Design a bench wood lathe's bed, 3,000 a year. Datum: x from tail end, y from centreline, z from bench.

- Headstock: foot 124 x 96 centred at x 658, z 186; tongue 25.96 wide, 3 deep; M8 screws at ±53, ±37 from its centre.
- Tailstock (guide 25.9 wide) and tool rest slide on from the tail end. Discs 44 across and 8 thick clamp below the ways with 3.8 kN; their bolts hang 37 below the top.
- Motor plate: face at x 626, M8 at y ±58, z 71. The 54 mm pulley fills x 630 to 687, its belt rising to the spindle, out of fingers' reach.
- End plate: M10 at y ±35, z 153.
- Control box hinges: M4 at x 720, y -45, z 57 and 139.5. Its latch: M4 at x 728, y 0, z 178.
- Cords: M12 gland for the speed display's cord, upright at x 626, y 0, under the headstock; M5 for a cord clip on the flank at -y, x 672, z 144.
- Four rubber feet, 18 high, M8 studs.

1000 N of thrust, 152 above the ways over 400 mm, may open the centres 0.15 mm.

The thrust acts 178 mm above the bed's neutral axis and bends it with 178 N·m, so stiffness and straight ways settle it. I use one iron sand casting, 720 mm long, with the ways ground after milling. Side walls are 9 mm and the ways 12 mm thick. That gives about 946,000 mm⁴, and the centres open by about 0.13 mm.

A 26 mm slot guides the sliding parts. Past x 612 it continues only as a 3.5 mm deep keyway, which takes the headstock's tongue. The tail wall has a T-shaped passage, 50 mm wide at the discs, so that clamps go in assembled. Four 10 mm cross ribs join the walls, with their tops at z 146, under the hanging bolts.

The headstock leg is hollow for the pulley, with two 6 mm walls beside it against fingers. They do not guard it from below: the leg is open 18 mm above the bench and the pulley turns only 26 mm higher, where a gap of that height calls for 120 mm. So four M4 holes in the leg's underside, at x 650 and 685, y ±70, take a 2 mm steel plate, which I ask of the sheet-metal designer. It covers the whole underside, x 628 to 720 and y ±75, notched round the feet, and turns up 116 mm wide to z 44 in the arch behind the motor plate, 1 mm below the arch's shoulders, its upper corners rounded to 9 mm to clear the arch's 10 mm ones. The lathe must not run without it. A 52 x 68 mm opening lets the belt up. Flanks slope 5° for draft, the underside is open for the core, and lugs at the corners spread the feet.

The part in FreeCAD (millimetres):

```python
"""Bed."""

import FreeCAD as App
import Part
from FreeCAD import Vector
from math import radians, tan

PITCH = {3: 0.5, 4: 0.7, 5: 0.8, 6: 1, 8: 1.25, 10: 1.5}
bed_len, way_w, way_z, way_t, beam_z, foot_h = 720, 96, 186, 12, 114, 18
flank_angle, bed_wall, leg_len, end_wall = 5, 9, 92, 16
slot_w, slot_end = 26, 612  # its end lies under the headstock
tee_w, tee_z, nut_z = 50, 162, 148  # passage for the clamp discs and their nuts
rib_xs, rib_t, rib_z = (200, 310, 420, 530), 10, (126, 146)
pad_from, pad_top, pad_low, ledge = 17, 61, 75, 6
lug_out, lug_y, lug_t, foot_y = 10, 87, 12, 77
plate_screw_y = 35
plate_screw_z = 153
clip_x, clip_z = 672, 144
belt_gap_x, belt_gap, belt_gap_r = 666, (52, 68), 4  # 7 beside the belt on its widest step
bulkhead_x, bulkhead_t = 634, 6  # keeps the display's cord from the belt
cheek_y, cheek_top = 36, 52  # walls beside the motor pulley keep fingers from it
cover_screws = [(x, y) for x in (650, 685) for y in (-70, 70)]  # for the plate that guards the pulley from below
keyway_depth = 3.5  # the slot runs on, shallow, under the headstock
cord_hole = [Vector(626, 0, way_z - keyway_depth)], Vector(0, 0, -1)
gland_d = 12
head_x = 658
head_foot = 124
head_screws = [(x, y) for x in (-53, 53) for y in (-37, 37)]
motor_z = 71
mount_t = 5
mount_ear = 58
mount_pad, mount_pad_size = 2, (20, 46)  # milled pads on the leg
mount_x = bed_len - leg_len - mount_pad - mount_t
door_x, door_t, box_z = 726, 2, 87
hinge_half = 40
bracket_screw_y, bracket_screw_z = -45, 12
bracket_zs = (box_z - hinge_half - door_t, box_z + hinge_half + 0.5)
latch_z = 178
head_leg, ceiling = bed_len - leg_len, way_z - way_t


def flank(z):
    """Half the width of the bed at height z."""
    return way_w / 2 + (way_z - z) * tan(radians(flank_angle))


def pad(z, x0, x1, y0, y1, r):
    """A level outline with round corners."""
    corners = ((x1 - r, y0 + r, 270), (x1 - r, y1 - r, 0), (x0 + r, y1 - r, 90), (x0 + r, y0 + r, 180))
    arcs = [Part.makeCircle(r, Vector(x, y, z), Vector(0, 0, 1), a, a + 90) for x, y, a in corners]
    edges = []
    for previous, arc in zip(arcs[-1:] + arcs[:-1], arcs):
        edges += [Part.makeLine(previous.Vertexes[-1].Point, arc.Vertexes[0].Point), arc]
    return Part.Wire(edges)


def round_top(solid, r):
    """Fillet the top edges that run along the bed."""
    top = solid.BoundBox.ZMax
    edges = [e for e in solid.Edges if e.BoundBox.XLength > 1 and e.BoundBox.ZMin > top - 1]
    return solid.makeFillet(r, edges)


def hole(holes, d, depth):
    places, into = holes
    return [Part.makeCylinder(d / 2, depth, place, into) for place in places]


def tapped(holes, d, depth):
    """A blind thread, with the tap drill three pitches deeper."""
    return hole(holes, d, depth) + hole(holes, round(d - PITCH[d], 1), depth + 3 * PITCH[d])


def bed_section(x, low, high, inset=0):
    points = [
        Vector(x, s * (flank(z) - inset), z) for s, z in ((-1, low), (1, low), (1, high), (-1, high))
    ]
    return Part.Face(Part.makePolygon(points + points[:1]))


# places of the holes, with the direction into the metal
head_holes = [Vector(head_x + x, y, way_z) for x, y in head_screws], Vector(0, 0, -1)
foot_holes = [Vector(x, y, foot_h) for x in (0, bed_len) for y in (-foot_y, foot_y)], Vector(0, 0, 1)
cover_holes = [Vector(x, y, foot_h) for x, y in cover_screws], Vector(0, 0, 1)
plate_holes = [Vector(0, y, plate_screw_z) for y in (-plate_screw_y, plate_screw_y)], Vector(1, 0, 0)
mount_holes = [Vector(mount_x + mount_t, y, motor_z) for y in (-mount_ear, mount_ear)], Vector(1, 0, 0)
bracket_holes = [Vector(bed_len, bracket_screw_y, bracket_screw_z + z) for z in bracket_zs], Vector(-1, 0, 0)
latch_hole = [Vector(door_x + door_t, 0, latch_z)], Vector(-1, 0, 0)
clip_hole = [Vector(clip_x, -flank(clip_z), clip_z)], Vector(0, 1, -tan(radians(flank_angle)))

# outside
bed = bed_section(0, beam_z, way_z).extrude(Vector(bed_len, 0, 0))
bed = bed.fuse(bed_section(head_leg, foot_h, beam_z).extrude(Vector(leg_len, 0, 0)))
outlines = []
for z, x in ((foot_h, lug_out - 1), (beam_z, ledge)):
    y = flank(z)
    outlines.append(
        Part.makePolygon(
            [Vector(-x, -y, z), Vector(leg_len, -y, z), Vector(leg_len, y, z), Vector(-x, y, z), Vector(-x, -y, z)]
        )
    )
bed = bed.fuse(Part.makeLoft(outlines, True, True))
for x0, x1 in ((pad_from, leg_len), (head_leg, bed_len - pad_from)):  # raised panels of the legs
    grow = (3, 0) if x0 < leg_len else (0, 3)
    outlines = [
        pad(z, x0 - k * grow[0], x1 + k * grow[1], -y, y, 3)
        for z, y, k in ((foot_h, pad_low, 1), (beam_z - 8, pad_top, 0), (beam_z, flank(beam_z) - 0.5, -1))
    ]
    bed = bed.fuse(Part.makeLoft(outlines, True, True))
draft = lug_t * tan(radians(2))
for x0, x1 in ((-lug_out, pad_from + 4), (bed_len - pad_from - 4, bed_len + lug_out)):  # lugs for the feet
    for y0, y1 in ((-lug_y, -54), (54, lug_y)):
        outlines = [
            pad(foot_h + h, x0 + inset, x1 - inset, y0 + inset, y1 - inset, 5 - inset)
            for h, inset in ((0, 0), (lug_t, draft))
        ]
        bed = bed.fuse(Part.makeLoft(outlines, True, True))

# hollows
hollow = bed_section(end_wall, beam_z - 1, ceiling, bed_wall).extrude(Vector(bed_len - 2 * end_wall, 0, 0))
bed = bed.cut(round_top(hollow, 4))
for x0, x1 in ((3, leg_len - rib_t), (head_leg + 12, bed_len - end_wall)):
    bed = bed.cut(bed_section(x0, foot_h, beam_z - 1, bed_wall).extrude(Vector(x1 - x0, 0, 0)))
for x0, x1 in ((pad_from + 10, leg_len - rib_t), (head_leg + 12, bed_len - pad_from - 10)):
    outlines = [pad(z, x0, x1, bed_wall - y, y - bed_wall, 4) for z, y in ((foot_h, pad_low), (beam_z - 12, pad_top))]
    bed = bed.cut(Part.makeLoft(outlines, True, True))

# ribs and bulkhead
for x, z in [(x, rib_z[0]) for x in rib_xs] + [(leg_len - rib_t, beam_z - 1), (head_leg, beam_z - 1)]:
    bed = bed.fuse(bed_section(x, z, rib_z[1], 4).extrude(Vector(rib_t, 0, 0)))
bed = bed.fuse(bed_section(bulkhead_x, beam_z, ceiling + 1, 4).extrude(Vector(bulkhead_t, 0, 0)))

for w, h, r in ((68, beam_z, 20), (118, 45, 10)):  # arch for the motor pulley
    bed = bed.cut(round_top(Part.makeBox(16, w, h, Vector(head_leg - 1, -w / 2, 0)), r))
# opening behind the control box
bed = bed.cut(round_top(Part.makeBox(end_wall, 72, 130, Vector(bed_len - end_wall, -36, 0)), 12))

# bosses, cheeks and pads
for x, y in head_screws:
    bed = bed.fuse(Part.makeCylinder(8.5, 14, Vector(head_x + x, y, ceiling - 14)))
for y in (-cheek_y - bulkhead_t, cheek_y):
    bed = bed.fuse(
        Part.makeBox(leg_len - 12 - end_wall, bulkhead_t, cheek_top - foot_h, Vector(head_leg + 12, y, foot_h))
    )
for y in (-mount_ear, mount_ear):
    bed = bed.fuse(Part.makeCylinder(8, 32, Vector(mount_x + mount_t, y, motor_z), Vector(1, 0, 0)))
pad_w, pad_h = mount_pad_size
for y in (-mount_ear, mount_ear - pad_w):
    bed = bed.fuse(
        Part.makeBox(2 * mount_pad, pad_w, pad_h, Vector(head_leg - mount_pad, y, motor_z - pad_h / 2))
    )
bed = bed.fuse(Part.makeCylinder(7, door_x + door_t - bed_len, Vector(bed_len, 0, latch_z), Vector(1, 0, 0)))

# belt gap, slot and keyway
gap_l, gap_w = belt_gap
outline = pad(ceiling, belt_gap_x - gap_l / 2, belt_gap_x + gap_l / 2, -gap_w / 2, gap_w / 2, belt_gap_r)
bed = bed.cut(Part.Face(outline).extrude(Vector(0, 0, way_t)))
outline = pad(ceiling, -slot_end, slot_end, -slot_w / 2, slot_w / 2, 10)
bed = bed.cut(Part.Face(outline).extrude(Vector(0, 0, way_t)))
bed = bed.cut(
    Part.makeBox(2 * head_foot, slot_w, keyway_depth, Vector(bed_len - head_foot, -slot_w / 2, way_z - keyway_depth))
)
for w, z in ((tee_w, tee_z), (slot_w, nut_z)):
    bed = bed.cut(Part.makeBox(end_wall, w, ceiling - z, Vector(0, -w / 2, z)))

# holes
for drills in (
    tapped(head_holes, 8, 14),
    hole(foot_holes, 8, lug_t),
    tapped(cover_holes, 4, 8),
    tapped(mount_holes, 8, 22),
    hole(plate_holes, 10, end_wall),
    tapped(bracket_holes, 4, 8),
    tapped(latch_hole, 4, 8),
    hole(clip_hole, 5, bed_wall + 1),
    hole(cord_hole, gland_d, way_t),
):
    bed = bed.cut(drills)

result = bed.removeSplitter()
Part.show(result)
```
